A drum pedal's return spring hangs from a roller on a crank, and this link joins the two. It must let the spring always pull straight while the crank swings.

Datum: the roller's centre. The roller has flanges 13.5 mm across and a groove 3 mm wide, 10 mm across at its bottom. The spring's end hook, of 1.6 mm wire, must hang 22.5 mm below. The crank's flat face is 3 mm to one side of the groove's middle and reaches 7 mm below the datum, so the link must pass it freely. It has to go on over the roller without tools.

The spring pulls with up to 60 N, changing at every stroke, for ten million strokes. It is exposed to damp. One each, 20,000 a year.

Bent wire fits a groove and needs no joint. The wire is 2.5 mm thick, which leaves 0.5 mm in the groove. It is bolt steel, tempered after bending and nickel plated.

The top is a loop 16.5 mm wide inside, so it drops over the 13.5 mm flanges and rocks in the groove. The legs slope together and end in two hooks that curl opposite ways and pass each other. Together they close an eye of 2.5 mm for the spring's hook, without a weld. The halves are splayed by 5.5° in all, which sets the hooks about 2.8 mm apart at the eye, just enough for the wire to pass.

Each leg carries 30 N. Where the loop is widest the lever is 9.5 mm, which gives 285 N mm and about 190 MPa, low for tempered wire under changing load.

The model, in CadQuery:

```python
"""Hanger. A wire loop whose two hooks pass each other and form the spring's eye."""

from math import asin, cos, degrees, radians, sin
import cadquery as cq

CRANK_R = 20
SHEAVE_GROOVE = 10
HANGER_WIRE, HANGER_R, EYE_R, EYE_AT, HOOK_ANGLE, HOOK_TAIL, HANGER_SPLAY = 2.5, 9.5, 2.5, 42.5, 165, 10, 5.5
HANGER_APEX = CRANK_R - (SHEAVE_GROOVE + HANGER_WIRE) / 2
HANGER_SPAN = EYE_AT - HANGER_APEX - HANGER_R
HANGER_SLOPE = degrees(asin((HANGER_R - EYE_R) / HANGER_SPAN))


def on_arc(y, radius, angle):
    """Point at an angle on a circle centred at (0, y)."""
    return radius * cos(radians(angle)), y + radius * sin(radians(angle))


def hanger_path():
    """Half of the hanger, from its apex at the origin down -Y to the end of a hook."""
    loop_y = -HANGER_R
    eye_y = loop_y - HANGER_SPAN
    hook_end = -HANGER_SLOPE - HOOK_ANGLE
    plane = cq.Plane(cq.Location((0, 0, 0), (1, 0, 0), HANGER_SPLAY / 2))
    return (
        cq.Workplane(plane)
        .moveTo(0, 0)
        .threePointArc(
            on_arc(loop_y, HANGER_R, (90 - HANGER_SLOPE) / 2),
            on_arc(loop_y, HANGER_R, -HANGER_SLOPE),
        )
        .lineTo(*on_arc(eye_y, EYE_R, -HANGER_SLOPE))
        .threePointArc(
            on_arc(eye_y, EYE_R, -HANGER_SLOPE - HOOK_ANGLE / 2),
            on_arc(eye_y, EYE_R, hook_end),
        )
        .polarLine(HOOK_TAIL, hook_end - 90)
        .wire()
    )


half = cq.Workplane("YZ").circle(HANGER_WIRE / 2).sweep(hanger_path())
hanger = half.union(half.rotate((0, 0, 0), (0, 1, 0), 180))

result = hanger
```
